To keep glass from being driven into a heating bath, a stop hangs from the moving column and lands on the base's deck at a height the user presets. It slides in an upright channel 17 mm wide and 9 mm deep, and an M5 wing screw, tightened to 1.3 N·m through a slot in the channel's 2.5 mm outer wall, clamps it. Taking that screw's axis as datum, at its highest setting and with the column right down, the deck lies 305 mm below and the channel's lid 100 mm above; the landing load is 90 N, and 3,000 are needed a year.

The bar carries only 90 N in compression, so the channel sets its section: 8 x 16 mm leaves 1 mm of play each way. Even beside the screw's hole the stress is only 90 / (8 x 11) = 1 MPa. Flat 6061-T6 bar, sawn to length, drilled and tapped, needs no other shaping.

The lower end lies 305 mm below the screw, so at the highest setting it touches the deck just as the column reaches its lowest point. The upper end stands 15 mm above the screw, for 320 mm in all.

The M5 thread goes right through the 8 mm thickness. At 1.3 N·m the screw pulls with about 1.3 / (0.2 x 0.005) = 1,300 N. With a friction of 0.15, the bar's face on the wall alone holds 195 N, about twice the load.

CAD program (OpenSCAD, mm):

```openscad
// Stop band.

$fn = 96;

DECK = 48;
STROKE = 155;
SWING = [-24, 36];
LIFT_RATE = STROKE / (SWING[1] - SWING[0]);
SINK = -SWING[0] * LIFT_RATE;
BAND_W = 16;
BAND_T = 8;
STOP_Z = 415;

BAND_FROM = DECK + SINK - STOP_Z;
BAND_TO = 15;
BAND_HOLE_D = 5;

eps = 0.5;

module band() {
    difference() {
        translate([-BAND_T / 2, -BAND_W / 2, BAND_FROM])
            cube([BAND_T, BAND_W, BAND_TO - BAND_FROM]);

        // M5 thread, right through the band, drawn at its nominal 5 mm; the tapping drill is 4.2 mm
        rotate([0, 90, 0])
            cylinder(d = BAND_HOLE_D, h = BAND_T + 2 * eps, center = true);
    }
}

band();
```
